- Holds a 5 mm bone pin above the ring of an external fixator.
- Datum: the ring's top face, at the centre of a 6.4 mm hole.
- The pin crosses above that hole, parallel to the ring, with its axis 40 mm up. It is pushed through, then locked against turning and sliding.
- Locking: an M5 × 5 set screw, reached from above.
- From below, an M6 × 16 hexagon bolt of cold-drawn 316 (yield 690 MPa) comes through the 8 mm ring and is tightened to 10 N m.
- The next ring holes are 12.7 mm to either side and may hold other fixings.
- By bending, the pin can hand on at most 8.5 N m, tipping the post along the pin's direction, before the pin itself yields. A push or pull along the pin tips the post the same way, with a lever of 40 mm.
- It stands next to skin and an implant-steel pin, and is wiped with disinfectant.
- One per frame, 400 a year.

A plain bar does this job. I saw 10 × 12 mm bright flat bar, mill the ends square to 48 mm, then drill, tap and chamfer. At 400 a year no tooling is worth having. The post stands next to skin, where a plain bar's edges would be sharp: the four long edges, those of the top, the set screw's mouth and both mouths of the pin hole have a 0.3 mm chamfer. The foot's edges lie on the ring and stay square, so its full 12 mm bears.

The 12 mm side lies along the pin, where the tipping acts. A bolt at 10 N m clamps with about 8.3 kN, and 8.3 kN × 12 mm / 6 = 16.6 N m is needed to lift an edge, against 8.5 N m from the pin's bending. The 8.1 N m left over allows about 200 N along the pin at the same time, 40 mm up. The 10 mm side fits within the 12.7 mm hole pitch.

The pin hole is 5.1 mm, 40 mm up, with 2.4 mm of wall on each side and both mouths chamfered. Above it, 5.5 mm remains to the top, so the 5 mm set screw ends just below the surface.

The foot is tapped M6, 10 mm deep in a 12.5 mm drilling. The bolt enters 8 mm and cannot bottom. Stainless 316 resists the wipes and makes no galvanic couple with the pin.

The model, in CadQuery:

```python
"""Tall post. Tall pin clamp with a tapped foot; the pin passes along x."""

import cadquery as cq

EDGE = 0.3
M6 = 6
M6_PITCH = 1
POST_W = 10
POST_L = 12
POST_HOLE = 5.1
TALL_H, TALL_PIN_Z, TALL_TAP_L, TALL_DRILL_L = 48, 40, 10, 12.5
LOCK_M = 5

post = (
    cq.Workplane("XY")
    .box(POST_L, POST_W, TALL_H, centered=(True, True, False))
    .edges("|Z or >Z")
    .chamfer(EDGE)  # all but the foot's four edges, which lie on the ring
    .faces(">X")
    .workplane(origin=(0, 0, TALL_PIN_Z))
    .hole(POST_HOLE)
    .faces(">Z")
    .workplane(origin=(0, 0, 0))
    .hole(LOCK_M, TALL_H - TALL_PIN_Z)
    .faces("<X or >X or >Z")
    .edges("%CIRCLE")
    .chamfer(EDGE)
    .faces("<Z")
    .workplane(origin=(0, 0, 0))
    .hole(M6, TALL_TAP_L)
    .faces("<Z")
    .workplane(origin=(0, 0, 0))
    .hole(M6 - M6_PITCH, TALL_DRILL_L)
)

result = post
```
